Two satellite receivers with built-in compasses ride inside the foam fuselage of a survey drone. They need a level shelf.

- Datum: the shelf's front edge on the centreline.
- The shelf is glued into a groove in each fuselage wall, 3.2 mm high and about 5 mm deep. The groove bottoms are 189.2 mm apart at the front and 163.2 mm at the rear, over a length of 161.2 mm.
- Each receiver is 50 × 50 mm, weighs 22 g and is stuck down with foam tape. Their centres lie on the centreline, 44 and 118 mm behind the datum.
- The front antenna's cable, 1.8 mm thick, comes up through the shelf 45 mm to port of the centreline and about 34 mm behind the datum.
- Load at 2 g: 0.9 N from both together.
- Nothing magnetic near the compasses; as light as practical.
- Dry interior of an outdoor aircraft.
- 400 a year.

The load is under 1 N, so stiffness in handling and a sound glue joint matter more than strength. I use 3 mm plywood: it is non-magnetic, takes glue and fills the 3.2 mm groove with 0.1 mm of bond line on each face. Laser cutting gives the tapered outline without tooling.

The plate is 189 mm wide at the front, 163 mm at the rear and 161 mm long, with 4 mm corners. Two windows of 34 × 132 mm take out weight beside the receivers, and the port one lets the antenna cable through. They start 34 mm from the centreline, so 9 mm of wood remains outside each receiver's edge. A third window, 44 × 12 mm, lies between the receivers and stays 6 mm clear of both. The tape therefore has unbroken wood under it, and the outer strips stay whole where they enter the grooves.

The model, in FreeCAD:

```python
"""Receiver shelf. x to starboard, y forward, z up from the underside; the datum on the front edge lies at (0, -404)."""

import math

import FreeCAD as App
import Part
from FreeCAD import Vector

PLY = 3
RECEIVER_SHELF = [(94.5, -404, 4), (81.5, -565, 4)]


def rounded(corners):
    """A face through corners (x, y, radius)."""
    points = [Vector(x, y, 0) for x, y, radius in corners]
    arcs = []
    for k, (x, y, radius) in enumerate(corners):
        corner = points[k]
        back = (points[k - 1] - corner).normalize()
        ahead = (points[(k + 1) % len(points)] - corner).normalize()
        middle = (back + ahead).normalize()
        angle = back.getAngle(ahead) / 2
        reach = radius / math.tan(angle)
        arcs.append((
            corner + back * reach,
            corner + middle * (radius / math.sin(angle) - radius),
            corner + ahead * reach,
        ))
    edges = []
    for arc, following in zip(arcs, arcs[1:] + arcs[:1]):
        edges.append(Part.Arc(*arc).toShape())
        edges.append(Part.LineSegment(arc[2], following[0]).toShape())
    return Part.Face(Part.Wire(edges))


def plan(half):
    """A symmetric outline from its starboard corners, listed from the front."""
    return rounded(half + [(-x, y, r) for x, y, r in half[::-1]])


def windows(*boxes):
    return [rounded([(x0, y0, 4), (x1, y0, 4), (x1, y1, 4), (x0, y1, 4)]) for x0, x1, y0, y1 in boxes]


outline = plan(RECEIVER_SHELF)
cutouts = windows((34, 68, -550, -418), (-68, -34, -550, -418), (-22, 22, -491, -479))
thick = Vector(0, 0, PLY)

piece = outline.extrude(thick)
for cutout in cutouts:
    piece = piece.cut(cutout.extrude(thick))

result = piece
Part.show(result)
```
